Each end of a robot's balancing cylinder swings on a roller bearing that sits on a fixed pin. Something has to keep the bearing's inner ring on the pin, and that's this part.

The inner ring is 40 mm in the bore, 60 mm outside and 28 mm wide. It rests against a 48 mm shoulder on its far side, whose edge has a 1 mm chamfer. The pin's end stops 0.5 mm short of the ring's near face and has an M12 thread, 30 mm deep, in its middle. The screw goes in with thread lock. A circlip lies in the swinging eye on the same side; its lugs reach in to a 64 mm circle, and nothing fixed may touch them. Allow 1 kN along the pin when the cylinder pulls askew. It works indoors, in damp and dust. We need 1,200 a year.

A round plate with one hole does it: 48 mm across, 8 mm thick, with 13.5 mm for the M12 screw.

The diameter matches the shoulder on the ring's other side, so the ring is gripped between nearly equal faces, 4 mm wide at the plate and 3 mm at the chamfered shoulder. It also stays 8 mm clear of the circlip's lugs all round. Because the pin ends 0.5 mm short, the plate clamps the ring before it can meet the pin.

With 1 kN at the ring and the screw's head 18 mm across, the plate bends with about 22 MPa. Mild steel S235 is plenty for that. The screw must be tightened only lightly, though: at about 10 kN the plate would reach its yield. 15 N m gives about 6 kN, and the thread lock keeps the screw from working loose. It is laser-cut from sheet and zinc-plated against damp.

The model, in build123d:

```python
"""Pivot retaining plate."""

from collections import namedtuple
from build123d import *

HERE = Location()


def circle(d):
    return Face(Wire.make_circle(d / 2))


def turned(profile, at=HERE):
    """A solid of revolution about z from corners (radius, z) or (radius, z, corner radius)."""
    face = Face(Wire.make_polygon([(p[0], 0, p[1]) for p in profile]))
    for r, z, round_by in (p for p in profile if len(p) > 2):
        face = face.fillet_2d(round_by, [face.vertices().sort_by_distance((r, 0, z))[0]])
    return Solid.revolve(face, 360, Axis.Z).moved(at)


Cut = namedtuple("Cut", "name at d depth bore over fit boss", defaults=(0, 0, 0, False, False))


def pilot_drill(hole):
    """Diameter and full depth of the drill that opens a hole."""
    if hole.kind == "tap":
        core = hole.d - hole.pitch
        return (round(core + 0.01, 1) if core < 13 else round(core * 2) / 2), hole.depth + 3 * hole.pitch
    return (round(hole.d - (0.2 if hole.d <= 13 else 0.5), 1), hole.depth + 2) if hole.kind == "ream" else (hole.d, hole.depth)


def machining(features):
    """The metal that holes and cuts take away."""
    tools = []
    for f in features:
        r = f.d / 2
        if isinstance(f, Cut):
            mouth = [(r, -0.8), (r + 0.8, 0)] if f.fit else [(r, f.over)]
            tools.append(turned([(f.bore / 2, -f.depth), (r, -f.depth), *mouth, (f.bore / 2, f.over)], f.at))
            continue
        drill, depth = pilot_drill(f)
        floor = [(0, -depth)] if f.kind == "flat" else [(0, -depth - 0.3 * drill)] + [(drill / 2, -depth), (drill / 2, -f.depth)] * (drill < f.d)
        tools.append(turned([*floor, (r, -f.depth), (r, f.over), (0, f.over)], f.at))
    return tools


Plate = namedtuple("Plate", "face t work edge", defaults=((), 0))


def pierced(face, *holes):
    """The face less round holes (diameter, places)."""
    return face.cut(*(circle(d).moved(at) for d, places in holes for at in places)).face()


PIVOT_WASHER = Plate(pierced(circle(48), (13.5, [HERE])), 8)
plate = PIVOT_WASHER

with BuildPart() as part:
    extrude(plate.face, amount=plate.t, dir=(0, 0, 1))
    if plate.edge:
        chamfer([edge for face in part.faces().filter_by(Plane.XY) for edge in face.outer_wire().edges()], plate.edge)
    if plate.work:
        add(machining(plate.work), mode=Mode.SUBTRACT)

result = part.part
```
